One vacuum line must be shared among four suction cups and a vacuum switch inside a gripper head, at down to -85 kPa. The distributor stands on a plate with two M5 threads 17 mm either side of its centre, in a space 156 mm wide and 90 mm high. Its six connections are all G1/8: four swivelling elbows on top, 12 mm across flats, for tubes of 4 mm bore that leave to both sides, and the supply fitting and the switch at opposite ends; 60 pieces are needed each year.

Six threaded ports and one shared passage suit a drilled block. I saw it from 6061-T6 flat bar, 110 x 50 x 30 mm, and anodise it.

One 8.8 mm gallery runs the whole length, 12 mm above the base, and both ends are tapped directly. Nothing has to be plugged. Its 61 mm² is more than the four tube bores together, 50 mm², so it does not throttle the cups.

The elbows stand 22 mm apart, which leaves at least 8 mm between their hexagons and lets each swivel. Their holes go 16.5 mm deep, 2.9 mm into the gallery, leaving the base closed.

The gallery is also the tap drill size for G1/8, so one drill serves all passages. Two 5.5 mm screw holes pass beside the gallery at mid-length, with about 10 mm of metal between.

CAD program (build123d, mm):

```python
"""Manifold."""

from build123d import *

CLEAR = {3: 3.4, 4: 4.5, 5: 5.5, 6: 6.6, 8: 9, 16: 16.5, 20: 22}
G18 = 9.73
MANIFOLD_L, MANIFOLD_W, MANIFOLD_H, MANIFOLD_DROP, MANIFOLD_PORTS, MANIFOLD_SCREWS = 110, 50, 30, 16.5, (-33, -11, 11, 33), (-17, 17)
STEM_BORE = 8.8
X = Vector(1, 0, 0)
Z = Vector(0, 0, 1)
ON = (Align.CENTER, Align.CENTER, Align.MIN)
CUT = Mode.SUBTRACT


def bosses(spots, way, diameter, length, mode=Mode.ADD):
    with Locations(*[Plane(spot, z_dir=way).location for spot in spots]):
        Cylinder(diameter / 2, length, align=ON, mode=mode)


def holes(spots, way, diameter, depth):
    bosses(spots, way, diameter, depth, CUT)


with BuildPart() as manifold:
    Box(MANIFOLD_L, MANIFOLD_W, MANIFOLD_H, align=ON)
    holes([(-MANIFOLD_L / 2, 0, 12)], X, STEM_BORE, MANIFOLD_L)
    holes([(x, 0, MANIFOLD_H) for x in MANIFOLD_PORTS], -Z, STEM_BORE, MANIFOLD_DROP)
    holes([(x, 0, MANIFOLD_H) for x in MANIFOLD_PORTS], -Z, G18, 9)
    for way in (X, -X):
        holes([(-way.X * MANIFOLD_L / 2, 0, 12)], way, G18, 9)
    holes([(0, y, 0) for y in MANIFOLD_SCREWS], Z, CLEAR[5], MANIFOLD_H)

result = manifold.part
```
